Design the piece that passes finger presses to six switches in a hand-held instrument and closes the openings above them.

- Datum: front face of the circuit board, at a 4.8 mm screw boss that passes through the piece.
- Switches: tops at 2.5 mm, 0.2 mm travel, 1.6 N. Four under keys at (±9.2, ±4), two under triggers at (±9.2, -21.8).
- Housing: inner face at 5.5 mm, dropping to 3.6 mm below y -10.6. Outer face at 7.1 mm.
- Key openings: 12.1 x 5.6 mm, barrel-shaped. Trigger openings: 7.6 x 3.8 mm; the trigger backs lie at 5.9 mm.
- Four peg heads, 2.6 mm across and 0.5 mm high, hang under the housing at x ±5.7 and ±12.7, y -13.
- Display pins stand at y 7.9; the board is 33 mm wide.
- Any press under 6 N. Wiped with ethanol, used at 4 to 40 °C.
- 3,000 a year.

Six separate buttons would need guides and springs. One moulded silicone sheet supplies both and covers the openings as well.

The web is 0.6 mm thick, so that it adds little to the switch's 1.6 N. It follows the housing's two levels with a step between them. Keys of 11.5 x 5 mm stand 1.2 mm proud with 0.3 mm of gap round them. Two 7 x 3 mm stubs reach up to the trigger backs.

Under each key a 3 mm plunger ends 0.3 mm above its switch. Under the triggers the gap is 0.1 mm. The gaps keep the switches unloaded at rest, but 0.1 mm is no more than the usual spread of moulded silicone, and a trigger's plunger may touch its switch. Cut the mould 0.1 mm shallow for these two plungers, and deepen it to the gap once the first mats are measured.

Feet at the sides and middle stand on the board and hold the web up against the housing. Holes clear the boss and the four peg heads. The mould parts at the top of the web and follows its step.

CAD program (CadQuery, mm):

```python
"""Key mat. The brief's datum, the boss at the board's front face, lies at (0, 247.6, 2.4) here."""

import cadquery as cq

WALL = 1.6
DRAFT = 1
PLAY = 0.1
CORNER = 1
BOSS = 4.8
FACE = 9.5
KEY_X, KEY_ROWS, KEY_SIZE, KEY_PROUD = 9.2, (251.6, 243.6), (11.5, 5), 1.2
KEYS = [(s * KEY_X, y) for y in KEY_ROWS for s in (-1, 1)]
MAT_Y = sum(KEY_ROWS) / 2
TRIGGER_Y = 223.4
TRIGGER_TOP = 235.5
TROUGH = 7.3
PADDLE_Z = 8.3
PEG_HEAD = (2.6, 0.5)
PEGS = [(s * 3.5, 234.55) for s in (-1, 1)]
TRIGGERS, STUB = [(s * KEY_X, 225.8) for s in (-1, 1)], (7, 3)  # the mat's seats for the triggers
STAKES = [(x + u, y) for x, _ in TRIGGERS for u, y in PEGS]
WEB, FLAP_Z = 0.6, TROUGH - 0.8 * WALL
SWITCH_HIGH = 2.5
BOARD_Z, BOARD_THICK = 1.2, 1.2
BOARD_TOP = BOARD_Z + BOARD_THICK
KEY_GAP, TRIGGER_GAP = 0.3, 0.1  # between the mat's plungers and the switches


def key_shape():
    """A key's barrel outline."""
    x, y = KEY_SIZE[0] / 2, KEY_SIZE[1] / 2
    return (
        cq.Workplane("XY")
        .moveTo(x, y - 0.9)
        .threePointArc((0, y), (-x, y - 0.9))
        .lineTo(-x, 0.9 - y)
        .threePointArc((0, -y), (x, 0.9 - y))
        .close()
    )


def underside(y, z):
    """A workplane that faces down, with its local y towards -y."""
    return cq.Workplane(cq.Plane(origin=(0, y, z), xDir=(1, 0, 0), normal=(0, 0, -1)))


top, step = FACE - WALL, TRIGGER_TOP + 2

# the web steps down under the triggers' trough
mat = (
    cq.Workplane("YZ")
    .polyline([
        (TRIGGER_Y - 0.6, FLAP_Z - WEB),
        (step + 1, FLAP_Z - WEB),
        (step + 1, top - WEB),
        (MAT_Y + 7.4, top - WEB),
        (MAT_Y + 7.4, top),
        (step, top),
        (step, FLAP_Z),
        (TRIGGER_Y - 0.6, FLAP_Z),
    ])
    .close()
    .extrude(16.4, both=True)
)

key = (
    key_shape()
    .extrude(WALL + KEY_PROUD)
    .edges("|Z").fillet(1.2)
    .faces(">Z").edges().fillet(0.7)
)
for x, y in KEYS:
    mat = mat.union(key.translate((x, y, top)))

stubs = (
    cq.Workplane("XY", origin=(0, 0, FLAP_Z))
    .pushPoints(TRIGGERS)
    .rect(*STUB)
    .extrude(PADDLE_Z - FLAP_Z)
    .edges("|Z").fillet(CORNER)
)
mat = mat.union(stubs)

# plungers, and feet that stand on the board
for places, y, z, gap in (
    (KEYS, MAT_Y, top - WEB, KEY_GAP),
    (TRIGGERS, TRIGGER_Y + 7, FLAP_Z - WEB, TRIGGER_GAP),
):
    plungers = (
        underside(y, z)
        .pushPoints([(px, y - py) for px, py in places])
        .circle(3 / 2)
        .extrude(z - (BOARD_TOP + SWITCH_HIGH + gap), taper=DRAFT)
    )
    side_feet = (
        underside(y, z)
        .pushPoints([(s * (15.3 + 16.4) / 2, 0) for s in (-1, 1)])
        .rect(16.4 - 15.3, 14)
        .extrude(z - BOARD_TOP, taper=DRAFT)
    )
    middle_feet = (
        underside(y, z)
        .pushPoints([(0, s * (3.5 + 6) / 2) for s in (-1, 1)])
        .rect(4, 6 - 3.5)
        .extrude(z - BOARD_TOP, taper=DRAFT)
    )
    mat = mat.union(plungers).union(side_feet).union(middle_feet)

boss_hole = (
    cq.Workplane("XY", origin=(0, MAT_Y, top - WEB))
    .circle((BOSS + PLAY) / 2)
    .extrude(FACE - (top - WEB))
)
stake_holes = (
    cq.Workplane("XY", origin=(0, 0, FLAP_Z - WEB))
    .pushPoints(STAKES)
    .circle((PEG_HEAD[0] + 0.4) / 2)
    .extrude(WEB)
)
result = mat.cut(boss_hole).cut(stake_holes)
```
